- Covers the air hoses on top of a manipulator's forearm. They rise from the elbow's hub, bend over and enter the forearm 165 to 295 from the elbow's axis.
- Datum: the elbow's axis, measured along the forearm; heights from the top of its square box, which is 120 wide and ends at 1,128.
- Three posts stand on the box at 360, 700 and 1,040. They are 70 high, with M6 threads in their tops.
- The hub is 160 across; the end of the shaft in it stands 7 high. A rolled band, 88 in outside radius, will close the cover round it, from 58 before the axis.
- A flat sheet will close one long side.
- Beyond the box a pipe runs on, its top at −9.
- The forearm is lifted all day: each kilogram costs the lift cylinder about 80 N.
- 60 a year.

Mass counts here and strength doesn't, so the cover is 1.5 mm aluminium, about 1.5 kg where steel would be 4.4. It is cut by laser and folded.

The top rests on the three posts, which leaves the hoses 63 mm above the shaft's end to bend over. It is 140 wide, 8.5 clear of the box on each side, and ends in a disc of radius 88 over the hub, to match the band.

One long side is folded down 164, well past the box's top. Folding the other side equally deep over a back only 140 wide would bring the first wall against the press tool. That side gets a lap of 24 instead, to which the separate sheet is welded.

The front lip is 66 deep and stops 5.5 above the box, so it also clears the pipe. Three 6.6 holes take the screws.

The part in CadQuery (millimetres):

```python
"""Forearm cover, drawn upside down. The elbow's axis is at x = 0 and the forearm runs toward -x; the outer face is at z = 0, 71.5 above the box's top, and z points down to the box."""

import math

import cadquery as cq

CLEAR = {4: 4.5, 5: 5.5, 6: 6.6, 8: 9, 10: 11, 12: 13.5, 16: 17.5}
COVER_T = 1.5
COVER_BEND = 2
HOOD_POSTS = (-360, -700, -1040)
HOOD_W = 140
HOOD_H = 164
HOOD_R = 88
HOOD_FRONT = -1131
HOOD_REAR = -58
HOOD_LIP = 66
HOOD_LAP = 24


def flange(start, end, height, t=COVER_T, r=COVER_BEND):
    """Folds a flange up from the edge start to end of a sheet that lies to its left."""
    run = cq.Vector(*end) - cq.Vector(*start)
    plane = cq.Plane(origin=cq.Vector(*end), xDir=cq.Vector(run.y, -run.x, 0), normal=run * -1)
    c = math.sqrt(0.5)
    return (
        cq.Workplane(plane)
        .moveTo(0, 0)
        .threePointArc(((r + t) * c, (r + t) * (1 - c)), (r + t, r + t))
        .lineTo(r + t, height)
        .lineTo(r, height)
        .lineTo(r, r + t)
        .threePointArc((r * c, r + t - r * c), (0, t))
        .close()
        .extrude(run.Length)
    )


fold = COVER_T + COVER_BEND
half, front = HOOD_W / 2 - fold, HOOD_FRONT + fold
part = (
    cq.Workplane("XY")
    .center(front / 2, 0)
    .rect(-front, 2 * half)
    .extrude(COVER_T)
    .union(cq.Workplane("XY").circle(HOOD_R).extrude(COVER_T))
)
posts = (
    cq.Workplane("XY")
    .pushPoints([(x, 0) for x in HOOD_POSTS])
    .circle(CLEAR[6] / 2)
    .extrude(COVER_T)
)

result = (
    part.cut(posts)
    .union(flange((front + 1, -half), (HOOD_REAR - 2, -half), HOOD_LAP))  # the far wall is lapped on here, as the brake can't fold so deep a channel
    .union(flange((HOOD_REAR - 2, half), (front + 1, half), HOOD_H))
    .union(flange((front, half - 1), (front, 1 - half), HOOD_LIP))
)
```
